The last drag chain of an XY stage ends at the moving table, and this part holds that end. Datum: middle of the table's top face, y to the rear, z up.
- The table's rear face is at y = 51, from z = 0 down to −9, with M3 threads at x = ±32, z = −4.5.
- The chain loops up from below, and its end hangs with its mounting face upward at z = 7. It is 37 wide, centred on y = 103.5, and spans x = −37 to −0.65, with its pivot at x = −9.5.
- M3 × 5 screws come up through the end's 2 mm floor at x = −30.5, 10 on either side of its middle.
- Some makes of chain end have a single row of screws on the centreline, 8 apart. Some machines bring the chain from the other side.
- Sockets stand below at y = 61 to 83, up to z = −3.
- The chain and its cables pull with about 10 N.
- 500 a year.

The chain end hangs higher than the table, so the part has to rise from the table's edge and then reach back over the sockets. One bend does both. It is 3 mm 304 sheet, laser cut and bent: an upright 19 high, level with the bottom of the table's edge, and a shelf that reaches back to y = 123, just past the chain.

The shelf's underside is at z = 7, 10 mm clear of the sockets. Its top is therefore 10 above the table face, which a work holder has to respect at the rear. The 3 mm thickness takes the M3 threads, and the screws end flush with the top.

It is 76 long, enough to cover the chain end. The four threads, two for this end and two on the centreline for other makes, are repeated in mirror image, so the same plate takes a chain from either side. Two M3 screws hold the upright.

The part in CadQuery (millimetres):

```python
"""Chain plate. On the table's rear side; drilled for a chain from either side.

z = 0 is the top of the ribs of the base under the table, 30 below the table's top face.
"""

import cadquery as cq

CLEARANCE = {2.5: 2.9, 3: 3.4, 4: 4.5, 5: 5.5, 6: 6.6}
SHEET_R = 1  # at the free corners of bent pieces
TOP = 30
FLANGE_W = 102
FLANGE_T = 9
END_ROWS = (7, 21)
END_SCREWS = 20
SHORT_Y = 103.5
SHORT_END = -9.5
PLATE_L = 76
PLATE_T = 3
PLATE_TOP = 40
PLATE_REACH = 123
PLATE_SCREWS = 64
PLATE_SPARE = 8  # a further hole for another make of chain end
PLATE_SCREW_Z = TOP - FLANGE_T / 2
PLATE_ROW = SHORT_END - END_ROWS[1]
PLATE_HOLES = [(k * x, SHORT_Y + y) for k in (1, -1) for x, y in ((PLATE_ROW, -END_SCREWS / 2), (PLATE_ROW, END_SCREWS / 2), (PLATE_ROW, 0), (PLATE_ROW + PLATE_SPARE, 0))]


def folded(plane, t, run, rise):
    """Section of a sheet bent square at a radius of one thickness, its outer corner at the origin."""
    return (
        cq.Workplane(plane)
        .moveTo(run, 0)
        .lineTo(run, t)
        .lineTo(2 * t, t)
        .tangentArcPoint((t, 2 * t), relative=False)
        .lineTo(t, rise)
        .lineTo(0, rise)
        .lineTo(0, 2 * t)
        .tangentArcPoint((2 * t, 0), relative=False)
        .close()
    )


side, bottom = FLANGE_W / 2, TOP - FLANGE_T
section_plane = cq.Plane(origin=(0, side, PLATE_TOP), xDir=(0, 0, -1), normal=(1, 0, 0))
plate = (
    folded(section_plane, PLATE_T, PLATE_TOP - bottom, PLATE_REACH - side)
    .extrude(PLATE_L / 2, both=True)
    .edges("|Z and >Y")
    .fillet(SHEET_R)
)
plate = (
    plate.copyWorkplane(cq.Workplane("XY", origin=(0, 0, PLATE_TOP)))
    .pushPoints(PLATE_HOLES)
    .hole(3, PLATE_T)
)
plate = (
    plate.copyWorkplane(cq.Workplane("XZ", origin=(0, side, 0)))
    .pushPoints([(k * PLATE_SCREWS / 2, PLATE_SCREW_Z) for k in (-1, 1)])
    .hole(CLEARANCE[3], PLATE_T)
)

result = plate
```
